Rain and sun fall on this lid, which closes the electronics of a garden robot; we need 4,000 a year. Heights are from the ground, x forward from the rear axle. The body's rim, 339 × 238 mm, ends at 163.5; a sponge cord 2.8 mm inside its edge stands up to 163 and needs 1.3 mm of squeeze. Eight 4.2 mm screws arrive from below through towers that end at 172. A domed cover plate, top at 213.5, is held by six 3.5 mm screws from inside the lid. A keypad film lies at 224, from x 103 to 218, over a circuit board with its upper face at 214.3; the board's four keys, three lamps and buzzer need openings in the lid. An M12 stop switch seats at x 181, height 217, under a 41 mm cap that moves 2 mm and must not stand in water. Two M3 rain studs sit at x 210.5, in a window in the film. An adjusting screw's 3.9 mm tip at x 95, height 196 to 202, needs steadying.

It is moulded in ASA, which keeps its colour and toughness in sunlight, with 3.5 mm walls. A tongue round the edge reaches down to 161.7 mm and presses the cord by the 1.3 mm asked. The lid screws bite into blind bosses, so none of them opens a way through the roof.

The cover's screws do pass through, so each has a pocket with a seat for an O-ring. The middle rises into a tower whose top has a bed 1 mm deep for the film. The stop cap sits in a 43 mm well, 1 mm clear all round. Two gutters lead from the well's floor to notches in the tower's front, so rain runs out instead of standing round the switch.

Inside, a boss with a 4.7 mm hole and a wide chamfer finds the adjusting screw's tip as the lid goes down. Four small bosses hold the circuit board, and ribs stiffen the roof.

CAD program (FreeCAD, mm):

```python
"""Lid."""

import math

import FreeCAD as App
import Part
from FreeCAD import Vector

WALL = 3.5
SKIN = 2.5
DRAFT, RIB_DRAFT = 1.0, 0.6  # degrees
SLOPE, RIB_SLOPE = math.tan(math.radians(DRAFT)), math.tan(math.radians(RIB_DRAFT))
PILOT = {2.9: 2.4, 3.5: 2.8, 4.2: 3.4}  # cored holes for thread-forming screws
CLEAR = {2.9: 3.2, 3.5: 4.0, 4.2: 4.6}
BODY_PLAN = [(272, 28, 30), (255, 103, 9), (222, 103, 9), (216, 66, 8), (120, 68, 12), (81, 119, 12), (-60, 116, 12), (-68, 0, 400)]
FLANK_EDGE = 5
SEAM_Z = 163.5
SEAM_GAP = 1.0
FLOOR_Z = 111
GASKET_H = 5
GASKET_Z = 158
GASKET_SQUEEZE = 1.3
TONGUE_INSET = 1.9
TOWER_Z = 172
LID_BOSS_D = 10
LID_SCREWS = [(-42, 94), (68, 90), (196, 47), (239, 78)]
LID_Z, STEP_Z, STEP_INSET, ROOF_DROP = SEAM_Z + SEAM_GAP, 180.5, 4, 5
TONGUE_Z = GASKET_Z + GASKET_H - GASKET_SQUEEZE
CREST_X = 38
CREST_Z = 213.5
REAR_R = 150
FRONT_R = 1200
TAIL_Z = 189.5
TAIL_R = 10
COVER_SCREWS, COVER_BOSS, COVER_BOSS_D, ROOF_RIBS = [(-12, 88), (100, 60), (243, 55)], 14, 9, [(16, 10), (84, 10), (229.7, 9)]
KEYPAD_PLAN = [(220, 41, 14), (101, 41, 14)]
KEYPAD_TOP = 225
KEYPAD_Z = 224
STOP_X = 181
STOP_WELL_D = 43
STOP_FLOOR = 217
NOTCH_Y, NOTCH_W = 28, 4  # four notches drain the keypad's rim; the front two go down to the floor of the stop cap's well, as the mouths of its gutters
STUD_X = 210.5
STUD_Y = 5
KEY_SPOTS, LAMP_SPOTS = [(127, 24), (149, 24)], [(126, 0), (146, 7), (146, -7)]
BOSS_SEAL = (7, 1.2)
SWITCH_SEAL = (15.8, 1.2)
KEY_HOLE, LAMP_HOLE, STUD_HOLE = 14, 4, 3.2  # the film covers the keys and lamps, and has a window for the studs
BUZZER_X, BUZZER_HOLE = 136, 12  # the film over this hole rings near the buzzer's 4 kHz and passes the sound on
KEYBOARD_TOP = 214.3
KEYBOARD_SCREWS = [(113, 27), (138, 15)]
BLADE_X = 141
CUP_Z = 94
CUP_H = 93
LEAD_OFFSET = 46
TIP_L = 9
TIP_PIN = (3.9, 6)
LEAD_X, LEAD_TOP = BLADE_X - LEAD_OFFSET, CUP_Z + CUP_H - FLOOR_Z  # the adjusting screw, which ends in a pin; LEAD_TOP and LEAD_END count from FLOOR_Z
LEAD_END = LEAD_TOP + TIP_L + TIP_PIN[1]
STEADY_D, STEADY_Z = 10, FLOOR_Z + LEAD_TOP + TIP_L + 0.5  # the lid's boss for that pin
SIDES = (1, -1)


def pairs(spots):
    """Each spot on the left, and its twin on the right."""
    return [(x, side * y) for x, y in spots for side in SIDES]


def placed(shape, spots):
    """A copy of the shape at each spot."""
    return [shape.translated(Vector(x, y, 0)) for x, y in spots]


def whole(half):
    """All corners of a symmetric plan, anticlockwise."""
    return half + [(x, -y, r) for x, y, r in reversed(half) if y]


def outline(corners, z=0, inset=0, deepest=0, lean=0):
    """Straights and corner radii at height z, moved in by inset; lean would move two flanks in further, and stays 0 for the lid."""
    points = [Vector(x, y, z) for x, y, _ in corners]
    ways = [(b - a).normalize() for a, b in zip(points, points[1:] + points[:1])]
    moves = [inset + lean * (k in (FLANK_EDGE, len(corners) - 2 - FLANK_EDGE)) for k in range(len(corners))]
    arcs = []
    for k, (point, corner) in enumerate(zip(points, corners)):
        before, after = ways[k - 1], ways[k]
        sine = before.cross(after).z
        hand = math.copysign(1, sine)
        radius = max(corner[2], deepest + 1) - inset if hand > 0 else corner[2] + inset
        centre = point + (after * (moves[k - 1] + hand * radius) - before * (moves[k] + hand * radius)) * (1 / sine)
        a, b = (Vector(w.y, -w.x, 0) * hand for w in (before, after))
        arcs.append([centre + w * radius for w in (a, (a + b).normalize(), b)])
    edges = []
    for arc, following in zip(arcs, arcs[1:] + arcs[:1]):
        edges += [Part.Arc(*arc).toShape(), Part.LineSegment(arc[2], following[0]).toShape()]
    return Part.Wire(edges)


def stack(corners, *levels):
    """A drafted body lofted through levels of a plan: (z, inset) or (z, inset, lean)."""
    deepest = max(level[1] for level in levels)
    return Part.makeLoft([outline(corners, z, inset, deepest, *lean) for z, inset, *lean in levels], True, True)


def drafted(corners, wide_z, narrow_z, inset=0, slope=SLOPE):
    """A plan that narrows by its draft from one height to another."""
    return stack(corners, (wide_z, inset), (narrow_z, inset + abs(narrow_z - wide_z) * slope))


def peg(d, root_z, tip_z, slope=RIB_SLOPE):
    """A boss or core pin, d across at its tip."""
    height = abs(tip_z - root_z)
    root, way = Vector(0, 0, root_z), Vector(0, 0, tip_z - root_z)
    return Part.makeCone(d / 2 + height * slope, d / 2, height, root, way) if slope else Part.makeCylinder(d / 2, height, root, way)


def bore(d, mouth_z, end_z, lead=0.5, slope=0):
    """A hole with a lead-in chamfer at its mouth; a long cored one narrows by its slope."""
    way, end_r = math.copysign(1, end_z - mouth_z), d / 2 - abs(end_z - mouth_z) * slope
    section = [(0, mouth_z - way), (d / 2 + lead, mouth_z - way), (d / 2 + lead, mouth_z), (d / 2, mouth_z + way * lead), (end_r, end_z), (0, end_z)]
    profile = Part.makePolygon([Vector(r, 0, z) for r, z in section + section[:1]])
    return Part.Face(profile).revolve(Vector(0, 0, 0), Vector(0, 0, 1), 360)


def rib(x0, x1, y0, y1, root_z, tip_z):
    """A drafted rib or core blade, given at its tip."""
    grow = abs(tip_z - root_z) * RIB_SLOPE
    rims = []
    for g, z in ((grow, root_z), (0, tip_z)):
        rim = [Vector(x0 - g, y0 - g, z), Vector(x1 + g, y0 - g, z), Vector(x1 + g, y1 + g, z), Vector(x0 - g, y1 + g, z)]
        rims.append(Part.makePolygon(rim + rim[:1]))
    return Part.makeLoft(rims, True, True)


def crown_z(x):
    """Height of the cover plate's top."""
    radius = FRONT_R if x > CREST_X else REAR_R
    return max(CREST_Z - radius + math.sqrt(radius**2 - (x - CREST_X) ** 2), TAIL_Z if x < 0 else 0)


def under_crown(drop=0):
    """All that lies under the cover plate's side profile, lowered by drop."""
    centre = Vector(CREST_X, 0, CREST_Z - REAR_R)
    rise = TAIL_Z + TAIL_R - centre.z
    hollow = centre + Vector(-math.sqrt((REAR_R + TAIL_R) ** 2 - rise**2), 0, rise)
    meet = centre + (hollow - centre) * (REAR_R / (REAR_R + TAIL_R))
    tail, crest, nose = Vector(hollow.x, 0, TAIL_Z), Vector(CREST_X, 0, CREST_Z), Vector(400, 0, crown_z(400))
    tail_mid = hollow + (tail + meet - hollow * 2).normalize() * TAIL_R
    rear_x, front_x = (meet.x + crest.x) / 2, (crest.x + nose.x) / 2
    edges = Part.makePolygon([nose, Vector(400, 0, 100), Vector(-160, 0, 100), Vector(-160, 0, TAIL_Z), tail]).Edges
    edges += [
        Part.Arc(tail, tail_mid, meet).toShape(),
        Part.Arc(meet, Vector(rear_x, 0, crown_z(rear_x)), crest).toShape(),
        Part.Arc(crest, Vector(front_x, 0, crown_z(front_x)), nose).toShape(),
    ]
    return Part.Face(Part.Wire(edges)).extrude(Vector(0, 400, 0)).translated(Vector(0, -200, -drop))


def lid_body(wall=0):
    """The lid's outer form, or with a wall the room in it."""
    plan = whole(BODY_PLAN)
    body = drafted(plan, STEP_Z - 4, CREST_Z, STEP_INSET + wall)
    body = body.common(under_crown(ROOF_DROP + wall))
    if wall:
        body = body.fuse(drafted(plan, TONGUE_Z - 1, STEP_Z - wall, wall))
    else:
        body = body.fuse([stack(plan, (LID_Z, 0), (STEP_Z - 1, 0.3), (STEP_Z, 1.3)), drafted(plan, LID_Z + 1, TONGUE_Z, TONGUE_INSET)])
    body = body.fuse(drafted(whole(KEYPAD_PLAN), STEP_Z + 5, KEYPAD_Z - wall if wall else KEYPAD_TOP, wall - 0.3))
    return body.removeSplitter()


def cover_boss_z(x):
    return round(crown_z(x)) - COVER_BOSS


def gutters(wall=0, floor=0):
    """Under the film, from the stop cap's well to the two front notches; with a wall and a floor, the troughs that they lie in."""
    run, half = Vector(KEYPAD_PLAN[0][0] - STOP_X, NOTCH_Y, 0), NOTCH_W / 2 + wall
    gutter = rib(STOP_WELL_D / 2 - 1, run.Length + NOTCH_W, -half, half, KEYPAD_TOP + 1, STOP_FLOOR - floor)
    angle = math.degrees(math.atan2(run.y, run.x))
    return [gutter.rotated(Vector(0, 0, 0), Vector(0, 0, 1), side * angle).translated(Vector(STOP_X, 0, 0)) for side in SIDES]


inside = placed(peg(LID_BOSS_D, CREST_Z, TOWER_Z), pairs(LID_SCREWS))
for x, y in pairs(COVER_SCREWS):
    inside += placed(peg(COVER_BOSS_D + 5, CREST_Z, cover_boss_z(x) - WALL), [(x, y)])
inside += placed(peg(STOP_WELL_D + 2 * SKIN, KEYPAD_Z, STOP_FLOOR - WALL), [(STOP_X, 0)])
inside += gutters(SKIN, WALL)
inside += placed(peg(STEADY_D, CREST_Z, STEADY_Z), [(LEAD_X, 0)])
inside += placed(peg(6.2, KEYPAD_Z, KEYBOARD_TOP), pairs(KEYBOARD_SCREWS))
inside += [rib(x - 0.7, x + 0.7, -125, 125, CREST_Z, crown_z(x) - ROOF_DROP - deep) for x, deep in ROOF_RIBS]
inside = inside[0].multiFuse(inside[1:]).common(lid_body(WALL / 2)).removeSplitter()

lid = lid_body()
lid = lid.cut(drafted(whole(KEYPAD_PLAN), KEYPAD_TOP + 1, KEYPAD_Z, 1.6))  # bed of the film
lid = lid.cut(lid_body(WALL))
lid = lid.fuse(inside).removeSplitter()
for x, y in pairs(LID_SCREWS):
    pilot = bore(PILOT[4.2] + 0.1, TOWER_Z, max(crown_z(x) - ROOF_DROP - WALL - 0.5, TOWER_Z + 10.6), slope=RIB_SLOPE)
    lid = lid.cut(placed(pilot, [(x, y)]))
for x, y in pairs(COVER_SCREWS):
    lid = lid.cut(placed(peg(COVER_BOSS_D + 0.5, CREST_Z, cover_boss_z(x)), [(x, y)]))
    lid = lid.cut(placed(peg(CLEAR[3.5], CREST_Z, cover_boss_z(x) - WALL - 1, 0), [(x, y)]))
    lid = lid.cut(placed(peg(BOSS_SEAL[0], cover_boss_z(x) + 1, cover_boss_z(x) - BOSS_SEAL[1]), [(x, y)]))
lid = lid.cut(placed(peg(STOP_WELL_D, KEYPAD_TOP, STOP_FLOOR), [(STOP_X, 0)]))
lid = lid.cut(placed(peg(12.2, STOP_FLOOR, STOP_FLOOR - WALL - 1, 0), [(STOP_X, 0)]))
lid = lid.cut(placed(peg(SWITCH_SEAL[0], STOP_FLOOR + 1, STOP_FLOOR - SWITCH_SEAL[1]), [(STOP_X, 0)]))
lid = lid.cut(gutters())
notch = rib(-WALL, WALL, -NOTCH_W / 2, NOTCH_W / 2, KEYPAD_TOP + 1, KEYPAD_Z)
lid = lid.cut(placed(notch, pairs([(KEYPAD_PLAN[1][0], NOTCH_Y)])))
steady = bore(TIP_PIN[0] + 0.8, STEADY_Z, FLOOR_Z + LEAD_END + 1, 1.5, RIB_SLOPE)
lid = lid.cut(placed(steady, [(LEAD_X, 0)]))  # steadies the adjusting screw's tip
lid = lid.cut(placed(bore(PILOT[2.9], KEYBOARD_TOP, KEYBOARD_TOP + 8.4, 0.3), pairs(KEYBOARD_SCREWS)))
for d, spots in (
    (KEY_HOLE, pairs(KEY_SPOTS)),
    (LAMP_HOLE, LAMP_SPOTS),
    (BUZZER_HOLE, [(BUZZER_X, 0)]),
    (STUD_HOLE, pairs([(STUD_X, STUD_Y)])),
):
    lid = lid.cut(placed(peg(d, KEYPAD_Z, KEYPAD_Z - WALL, 0), spots))

result = lid.removeSplitter()
Part.show(result)
```
